- Job: joins one stranded copper cable permanently to a flat bar, and carries both its current and its pull.
- Datum: outer stud's axis, at the bar's face. Studs are 1/4 in or M6, at 0 and 15.9 mm towards the cable.
- The bar may continue under the cable end; nothing may go below its face.
- Washers: 12.7 mm across, or 15.9 mm on the inner stud; both lie flat. Bolts take 8 N·m.
- Cable: 6 AWG, 13.3 mm², 4.7 mm across the strands, stripped 22.2 mm, parallel to the bar and in line with the studs.
- Crimp die: takes a 7.9 mm round barrel and presses an 8 mm band; two separate bands.
- The installer must see that the strands are fully home.
- Loads: 445 N cable pull; 75 A with the cable at 90 °C; 1.9 kA for 1 s.
- Damp rooms.
- Room: 65 mm long, 14 mm wide.
- 500,000 a year.

One end must be soft enough to crimp and the other hard enough to bolt down. Annealed ETP copper wire, headed and then struck cold, gives both: the barrel is hardly worked, while the tongue is coined to 12 × 2 mm. Tin protects it from damp.

The 7.9 mm barrel has a 5.5 mm bore, leaving 25.3 mm² of copper, 1.9 times the cable's section. Its 20.1 mm of full round holds two 8 mm crimps with a gap between them. It sits 0.25 mm above the bar's face.

The bore is drilled from the mouth, 21 mm deep, and breaks out between an arch and a dished lip. That opening shows the strands, and the drill's cone stops them.

Holes of 6.9 mm pass either stud and leave 2.55 mm of copper at each side. The flat runs 9.4 mm past the inner hole's centre, which clears a centred 15.9 mm washer by 1.45 mm. Beside the holes only 9.3 mm² remains, so the clamped bar must share the current there.

The model, in CadQuery:

```python
"""Lug. The tip lies at y = 0 and the contact face on z = 0; the brief's datum, the outer stud's axis, is at y = 6.4."""

import math

import cadquery as cq

LENGTH = 57.8
EDGE_R = 0.4
BARREL_D = 7.9  # for the blue crimp die, index 24
BARREL_L = 20.9
BARREL_START = LENGTH - BARREL_L
LIFT = 0.25  # the barrel clears the bar
AXIS_Z = LIFT + BARREL_D / 2
BORE = 5.5  # takes a 6 AWG conductor to ASTM B8, class B or C
ENTRY_D = BORE + 0.8  # the bevel leads the strands in
ARCH_Z = 7.8
ROLL_OVER = 0.8  # from the arch to the full round
BORE_DEPTH = BARREL_L + 0.1
BORE_CONE = 0.3 * BORE
WIDTH = 12.0
THICKNESS = 2.0  # coined, which hardens it
SIDE_R = THICKNESS / 2
HOLE_D = 6.9
HOLE_PITCH = 15.9
FIRST_HOLE = 6.4
HOLES_Y = (FIRST_HOLE, FIRST_HOLE + HOLE_PITCH)
WASHER_SEAT = 9.4  # radius; clears a 1/4 in washer of 5/8 in across (ASME B18.21.1, type A narrow) and its play
DIE_LINE = HOLES_Y[1] + WASHER_SEAT
ROOT = (DIE_LINE, WIDTH, 0, THICKNESS, THICKNESS)
STEP = (DIE_LINE + 0.15, WIDTH, 0, 2.1, 2.1)
LAND = (DIE_LINE + 0.9, 11.7, 0.02, 2.15, 2.15)
FOOT = (DIE_LINE + 1.6, 11.3, 0.05, 2.4, 2.4)
SLOPE = (BARREL_START - 2.4, 10.3, 0.1, 3.6, 4.1)
BROW = (BARREL_START - 1.3, 9.3, 0.2, 4.6, 4.8)  # full in the middle, to cover the cone
LIP = (BARREL_START, 8.4, LIFT, 5.2, 4.3)


def across(y, z=0):
    """The cross-section plane with its origin at (0, y, z), facing the tip."""
    return cq.Plane(origin=(0, y, z), xDir=(1, 0, 0), normal=(0, -1, 0))


def outline(y, width, under, top, middle, arched=False):
    """A section of the shoulder: a flat underside, round flanks and edges, and a flat, curved or arched top."""
    crest = width / 2 - SIDE_R
    shoulder = top - SIDE_R
    flank_r = shoulder - under
    foot = width / 2 - flank_r
    s = math.sqrt(0.5)
    edge_mid = (crest + SIDE_R * s, shoulder + SIDE_R * s)
    flank_mid = (foot + flank_r * s, shoulder - flank_r * s)
    line = (
        cq.Workplane(across(y))
        .moveTo(crest, top)
        .threePointArc(edge_mid, (width / 2, shoulder))
        .threePointArc(flank_mid, (foot, under))
        .lineTo(-foot, under)
        .threePointArc((-flank_mid[0], flank_mid[1]), (-width / 2, shoulder))
        .threePointArc((-edge_mid[0], edge_mid[1]), (-crest, top))
    )
    if arched:
        line = line.threePointArc((0, ARCH_Z), (crest, top))
    elif middle == top:
        line = line.lineTo(crest, top)
    else:
        line = line.spline(
            [(0, middle), (crest, top)], tangents=[(1, 0), (1, 0)], scale=False, includeCurrent=True
        )
    return line.wire()


def rounded(section):
    """The barrel's circle behind the arch, in one arc for each edge of the section."""
    centre = cq.Vector(0, BARREL_START, AXIS_Z)
    arcs = [
        cq.Edge.makeThreePointArc(
            *[centre + (edge.positionAt(t) - centre).normalized() * (BARREL_D / 2) for t in (0, 0.5, 1)]
        )
        for edge in section.Edges()
    ]
    return cq.Wire.assembleEdges(arcs).moved(cq.Location(cq.Vector(0, ROLL_OVER, 0)))


def pressed_form():
    """The lug as it leaves the forming die, before its holes."""
    # Tongue, die line, land and slope
    form = outline(*ROOT).extrude(DIE_LINE)
    for rows in ((ROOT, STEP), (STEP, LAND, FOOT), (FOOT, SLOPE, BROW, LIP)):
        form = form.union(cq.Solid.makeLoft([outline(*row).val() for row in rows]))

    # Arch and barrel
    arch = outline(*LIP, arched=True).val()
    form = form.union(cq.Solid.makeLoft([arch, rounded(arch)]))
    barrel = (
        cq.Workplane(across(BARREL_START + ROLL_OVER, AXIS_Z))
        .circle(BARREL_D / 2)
        .extrude(-(BARREL_L - ROLL_OVER))
    )
    return form.union(barrel).faces("<Y or >Y").edges().fillet(EDGE_R)


lug = pressed_form()

# Bevelled bore, and the cone that opens the window
lug = (
    lug.faces(">Y")
    .workplane(origin=(0, LENGTH, AXIS_Z))
    .cskHole(BORE, ENTRY_D, 90, depth=BORE_DEPTH)
)
lug = lug.cut(
    cq.Solid.makeCone(
        BORE / 2, 0, BORE_CONE, pnt=cq.Vector(0, LENGTH - BORE_DEPTH, AXIS_Z), dir=cq.Vector(0, -1, 0)
    )
)

# Stud holes
lug = (
    lug.copyWorkplane(cq.Workplane("XY", origin=(0, 0, THICKNESS)))
    .pushPoints([(0, y) for y in HOLES_Y])
    .hole(HOLE_D)
)

result = lug
```
